Job: to flatten a silicone pump tube against a round race, while being turned by friction from a steel motor shaft at the centre.

- Shaft: 2.3 mm across. It is pushed in endways between three rollers, which the tube has closed in by up to 0.28 mm, and must spread them. The rollers may be put in either way up.
- Race: radius 13.75 mm about the shaft. The gap left for the tube must be 1.4 mm.
- Tube: 6.7 mm wide when flat, its middle 7.8 mm above the carrier's disc. It presses with 14.5 N.
- Carrier: a pin 2.55 mm across at its root and 13 mm long, in PA6, standing on the disc. The roller turns on it at about 530 rpm, dry.
- Room between disc and roof: 15.9 mm.

The gap decides whether the tube seals, so the diameter must repeat closely over 90,000 pieces a year.

The diameter follows from the neighbours: 13.75 - 1.15 - 1.4 = 11.2 mm, held to ±0.05. I mould it in acetal, which runs dry on the PA6 pin. A solid roller this thick would shrink unevenly, so it is cored from both ends to a 1.5 mm rim, a 0.9 mm web and a 5.2 mm hub.

The middle 6 mm is a true cylinder, which carries most of the tube's width; draft starts only beyond it. The mould parts at mid-length in a groove 0.1 mm deep, so any flash stays below the track.

Each end has a lead-in 0.4 mm deep over 1.5 mm, about 15°. That is more than the 0.28 mm by which the rollers close in, so the shaft can enter and spread them. Both ends are alike, and the roller cannot be fitted wrongly.

The hub stands 0.6 mm beyond the rim, so only the hub rubs on the disc and the gate's scar on the rim stays clear. The length of 15.3 mm leaves 0.6 mm of play. The bore is 2.75 mm.

CAD program (FreeCAD, mm):

```python
"""Roller. Alike at both ends; shaft and tube run on its cylindrical track."""

from math import radians, tan
import FreeCAD as App
import Part
from FreeCAD import Vector

FINE_DRAFT = 0.5
ROLLER_D = 11.2
ROLLER_L = 15.3
ROLLER_LEAD = (0.4, 1.5)  # 15 degrees at each end, on which the shaft spreads the rollers
ROLLER_TRACK, PARTING = 6, (0.1, 0.3)  # a true cylinder, with draft only beyond it; a fine groove sinks the mould's parting line
ROLLER_WALL, ROLLER_WEB, HUB_D, HUB_PROUD, ROLLER_BORE = 1.5, 0.9, 5.2, 0.6, 2.75  # cored from both ends; only the hub takes thrust

r, bore, end, rim = ROLLER_D / 2, ROLLER_BORE / 2, ROLLER_L / 2, ROLLER_L / 2 - HUB_PROUD
knee, fine = rim - ROLLER_LEAD[1], tan(radians(FINE_DRAFT))

# upper half of the profile, from the parting line over the end to the middle of the bore
half = [(r - PARTING[0], 0), (r, PARTING[1]), (r, ROLLER_TRACK / 2), (r - (knee - ROLLER_TRACK / 2) * fine, knee), (r - ROLLER_LEAD[0], rim),
        (r - ROLLER_WALL, rim), (r - ROLLER_WALL - 0.1, ROLLER_WEB / 2), (HUB_D / 2 + 0.1, ROLLER_WEB / 2), (HUB_D / 2, end), (bore + 0.4, end),
        (bore + end * fine, end - 0.4), (bore, 0)]
lower = [(x, -z) for x, z in reversed(half[1:-1])]
points = [Vector(x, 0, z) for x, z in half + lower]
profile = Part.Face(Part.makePolygon(points + points[:1]))
roller = profile.revolve(Vector(0, 0, 0), Vector(0, 0, 1), 360)

result = roller
Part.show(result)
```
